- Holds the top plate of a small quadcopter above its circuit-board deck.
- The two faces are 19.0 mm apart. Datum: the deck's face.
- An M2 screw enters each end on the axis. From below they reach 2.4 or 3.0 mm in, from above 3.3 mm.
- Flat leads run past, 2.6 mm from the axis.
- The load is light: a share of 3 N when a 60 g camera on the roof meets a 5 g landing, plus knocks when the craft turns over.
- Screws are undone often for repairs.
- 12,000 a year; every gram counts.

A round post turned from drawn bar suits this: both faces come square to the axis, and each end is drilled and tapped. A moulded post would be lighter still, but M2 threads that are opened often last better in metal. In 6061-T6 it weighs about 0.7 g, where steel would weigh 2.1 g.

The diameter is 4.5 mm. That leaves 1.25 mm round the thread and about 0.3 mm to the passing leads. Threads are 5 mm deep, so the longest screw still has 1.7 mm to spare and clamps before it bottoms. The drill goes 6 mm deep to give the tap room, and 7 mm of solid bar remains between the holes. Both ends have a 0.2 mm chamfer.

The model, in CadQuery:

```python
"""Deck post."""

import cadquery as cq

DECK_TOP = 46.5
ROOF_TOP, ROOF_T = 67, 1.5
ROOF_Z = ROOF_TOP - ROOF_T
M2 = 2
POST_D = 4.5
POST_THREAD = 5
POST_DRILL = 6
M2_TAP = 1.6

length = ROOF_Z - DECK_TOP
post = (
    cq.Workplane("XY")
    .circle(POST_D / 2)
    .extrude(length)
    .edges("%CIRCLE")
    .chamfer(0.2)
    .faces(">Z")
    .workplane()
    .cboreHole(M2_TAP, M2, POST_THREAD, POST_DRILL)
    .faces("<Z")
    .workplane()
    .cboreHole(M2_TAP, M2, POST_THREAD, POST_DRILL)
)

result = post
```
